Two loading drawers of a slide stainer sit side by side in one opening. This part is a drawer's visible face.

Heights are from the sill, widths from the drawer's middle, depths from the front panel's outer face.

- Opening: 742 mm wide, 256 mm high; drawers 370 mm apart. The face is flush with the panel.
- The tray's upright lies 2 mm deep, 300 mm wide, flat from 165 to 248 mm high.
- Two M4 × 10 weld studs, bought separately and welded to the face's back, go through 6.5 mm holes in the upright and take flange nuts: 260 mm apart, 186 mm high.
- The handle takes two M4 screws from behind, 88 mm apart, 240 mm high.
- A 15 N pot magnet holds the drawer shut: at the middle, 28 mm high, its pole 2 mm deep.
- An inductive sensor, 120 mm to the right and 24 mm high, sits 4.5 mm deep and detects metal within 3.2 mm.
- Fixed frame: 16 mm deep.
- Pull: up to 25 N.
- Wiped with 70% ethanol.
- 400 a year.

Magnet and sensor both act directly on this face, so it is made of magnetic steel: 2 mm DC01, laser-cut, bent and powder-coated against ethanol. No separate catch plate is needed.

The face is 368 mm wide, which leaves 2 mm between the drawers, and its top edge stays 2 mm below the opening's. The lower edge stands 14 mm above the sill, low enough to cover the sensor.

Top and bottom are folded back 13 mm. The folds stiffen the width, turn the long cut edges away from the hand, and stop 3 mm short of the fixed frame.

Below the tray's upright the sheet hangs free for 137 mm down to the magnet. Pulling it off bends the sheet by about 15 × 137³ / (3 × 210,000 × 245) = 0.25 mm.

Two 4.5 mm holes let the handle's screws pass through tray and face together, so the pull goes straight into the tray.

The part in OpenSCAD (millimetres):

```openscad
// Drawer front, without its weld studs. Heights are from the bench; the sill is at 86.

$fn = 96;

T = 2;  // thickness of the sheet
DRAWER_W = 368;
DRAWER_Z0 = 100;
DRAWER_Z1 = 340;
HANDLE_PITCH = 88;
HANDLE_Z = 326;
FLANGE = 13;  // depth of the folded edges

// Section of the folded sheet, open at the back; x is the depth, y the height.
module section() {
    height = DRAWER_Z1 - DRAWER_Z0;
    translate([0, DRAWER_Z0])
        intersection() {
            square([FLANGE, height]);
            difference() {
                offset(r = 2 * T) offset(delta = -2 * T) square([2 * FLANGE, height]);
                offset(r = T) offset(delta = -2 * T) square([2 * FLANGE, height]);
            }
        }
}

module handle_screws(d, depth = 12) {
    for (s = [-1, 1])
        translate([s * HANDLE_PITCH / 2, 2 * T, HANDLE_Z])
            rotate([90, 0, 0])
                cylinder(d = d, h = depth);
}

module front() {
    difference() {
        rotate([90, 0, 90])
            linear_extrude(height = DRAWER_W, center = true)
                section();
        handle_screws(4.5);
    }
}

front();
```
